The steel frame of a mower's cutting unit stands on two side plates, 700 mm apart inside, that hold the reel's bearings; this piece joins an upright frame arm to one plate. Put x = 0 at the arm's outer face, z = 0 at the plate's top edge and y = 0 at the joint's middle. The plate is 20 mm thick from x = 0, and its top is flat from y = -69 to 47. It offers two M8 threads at x = 16, y = ±25, in bosses that reach to x = 25, and two 6 mm dowel holes at x = 10, y = ±39. On a hump one joint may carry the whole unit, 640 N, plus jolts. The two plates must come back to the same line whenever they are refitted. 600 a year.

Strength is easy here; what matters is that both side plates stand true, or the reel's bearings bind. So the foot is a plain bar that can be machined after welding.

I saw it from S235 flat bar, which welds to the arm. It is 25 mm wide, to cover the bosses, and 92 mm long, which leaves 4 mm of steel beyond each dowel and stays on the plate's flat top. Once the frame is welded, both soles are milled in one plane, and the holes are made from one jig, so weld distortion drops out.

The screw holes are 9 mm and only clamp. The reamed 6 mm dowel holes locate, and they stand further apart than the screws, 78 against 50 mm, so that play in them turns the plate less. With 11 mm of thickness, an M8 × 30 screw still has 19 mm in the plate.

The model, in CadQuery:

```python
"""Frame foot."""

import cadquery as cq

PLATE_X = 350
PLATE_T = 20
PLATE_OUT = PLATE_X + PLATE_T
RIM_H = 5
FOOT_L = 92
FOOT_W = 25
FOOT_T = 11
FOOT_SCREW_PITCH = 50
FOOT_DOWEL_PITCH = 78
FOOT_DOWEL_X = 360
BOSS_R = 9
FOOT_SCREW_X = PLATE_OUT + RIM_H - BOSS_R
CLEAR = {3: 3.4, 4: 4.5, 5: 5.5, 6: 6.6, 8: 9, 10: 11, 12: 13.5, 16: 17.5}


def make_frame_foot():
    """On its sole, which is milled in one plane with the other foot's once the frame is welded; the arm lies at x = 0."""
    foot = cq.Workplane("XY").box(FOOT_W, FOOT_L, FOOT_T, centered=(False, True, False))
    for x, pitch, d in ((FOOT_SCREW_X, FOOT_SCREW_PITCH, CLEAR[8]), (FOOT_DOWEL_X, FOOT_DOWEL_PITCH, 6)):
        holes = (
            cq.Workplane("XY")
            .pushPoints([(x - PLATE_X, -pitch / 2), (x - PLATE_X, pitch / 2)])
            .circle(d / 2)
            .extrude(FOOT_T)
        )
        foot = foot.cut(holes)
    return foot


result = make_frame_foot()
```
